A small lidar hangs upside down in a slot at the front of a cleaning robot, and looks out under the chassis. Your part holds it there, and hides its plug from view and from splashes.

Measure from the lidar's axis at the underside of the chassis, y rearward. The lidar is 58 across and weighs 170 g. Its mounting face must lie 35 below the chassis. It has two M3 threads, 8 deep, at x = ±18, and a round socket of 10 in the middle. Its lead comes down through a 22 hole in the chassis on the same axis. The chassis, 4.8 thick, has free places for fixings at (±46, 12).

A steel wall stands at y = 44, and the front cover's inside at y = -41. 300 a year; it's in plain sight.

A cup, open toward the chassis, does all three jobs: its floor carries the lidar, its walls hide the plug, and its rim sits flat on steel. I mould it in ABS, 3 mm thick. Everything draws in one direction with 1 degree of draft on the walls, so the tool needs no slides.

The plan is 124 x 68, which stays 5 mm clear of the wall behind and 12 of the cover ahead. The front corners, which people see, are R 30.

The lidar's screws go in from inside the cup through two holes of 3.4 beside a 16 hole for its socket. Then the whole unit is screwed on from above: two bosses at (±46, 12) take 2.9 mm tapping screws through the chassis, so no screw shows from outside.

The inside corners are rounded by 1.5, half the wall, against cracks. At the bosses the radius is only 0.5, to avoid sink marks. That isn't enough alone: below their screw holes, which are 11 deep, solid bosses would be 6.7 thick on a floor of 3, and would mark the underside. So each boss has a blind hole from below on its axis, 3.5 wide at the mouth, 21 deep and drafted by 0.7 degrees. That leaves walls of 1.6, and 3 between the two holes. It needs no slide, and faces the floor.

CAD program (CadQuery, mm):

```python
"""Lidar plinth. z = 0 is the plinth's own underside, which the lidar is screwed to; the chassis's underside lies on the rim, at z = 35."""

from math import radians, sqrt, tan
import cadquery as cq

WALL = 3  # of the cup
CLEAR = {3: 3.4, 4: 4.5, 5: 5.5, 6: 6.6, 8: 9, 10: 11}  # clearance holes by screw
PILOT = 2.3
BOSS_CORE = (3.5, 21)  # mouth and depth of the hole under each boss, against sink marks
THIN = 2  # sets the radius at the bosses
COVE = WALL / 2
RIB_ROOT = THIN / 4
LOW_LIDAR_Y, LOW_LIDAR_Z, PLINTH = -480, 170, (124, 68)
CHASSIS_Z = 205
SIDES = (1, -1)


def drafted(d, x, y, z, depth, degree):
    """A round cone drawn from height z through depth; it opens by degree."""
    grow = abs(depth) * tan(radians(degree))
    return cq.Solid.makeCone(d / 2, d / 2 + grow, abs(depth), cq.Vector(x, y, z), cq.Vector(0, 0, depth))


def pilot(x, y, z, depth):
    """A cored hole for a 2.9 screw."""
    return drafted(PILOT + 0.1, x, y, z, depth, -0.7)


PLINTH_SCREWS = [(s * 46, LOW_LIDAR_Y + 12) for s in SIDES]
PLINTH_H = CHASSIS_Z - LOW_LIDAR_Z


def plan(inset, z):
    """The plinth's outline at height z, with large corners in front and small ones behind."""
    x, front, back = PLINTH[0] / 2 - inset, -29 + inset, PLINTH[1] - 29 - inset
    large, small = 30 - inset, 5 - inset
    bend = 1 - sqrt(0.5)
    return (
        cq.Workplane("XY", origin=(0, 0, z))
        .moveTo(x - large, front)
        .threePointArc((x - large * bend, front + large * bend), (x, front + large))
        .lineTo(x, back - small)
        .threePointArc((x - small * bend, back - small * bend), (x - small, back))
        .lineTo(-x + small, back)
        .threePointArc((-x + small * bend, back - small * bend), (-x, back - small))
        .lineTo(-x, front + large)
        .threePointArc((-x + large * bend, front + large * bend), (-x + large, front))
        .close()
        .val()
    )


def plinth_body(sink=0):
    foot = sink + (PLINTH_H - sink) * tan(radians(1))
    body = cq.Workplane(obj=cq.Solid.makeLoft([plan(sink, PLINTH_H), plan(foot, sink)], True))
    return body.faces("<Z").edges().fillet(COVE) if sink else body


plinth = plinth_body().cut(plinth_body(WALL))
for x, y in PLINTH_SCREWS:
    plinth = plinth.union(drafted(6, x, y - LOW_LIDAR_Y, PLINTH_H, 1 - PLINTH_H, 0.6))

# the roots of the bosses
plinth = plinth.edges(cq.selectors.BoxSelector((-50, 8, WALL - 0.5), (50, 16, WALL + 0.5))).fillet(RIB_ROOT)

for x, y in PLINTH_SCREWS:
    plinth = plinth.cut(pilot(x, y - LOW_LIDAR_Y, PLINTH_H, -11))
    # cored from below, up to 3 short of the screw holes
    plinth = plinth.cut(drafted(BOSS_CORE[0], x, y - LOW_LIDAR_Y, 0, BOSS_CORE[1], -0.7))

plinth = plinth.cut(
    cq.Workplane("XY")
    .circle(16 / 2)
    .pushPoints([(18, 0), (-18, 0)])
    .circle(CLEAR[3] / 2)
    .extrude(WALL)
)

result = plinth
```
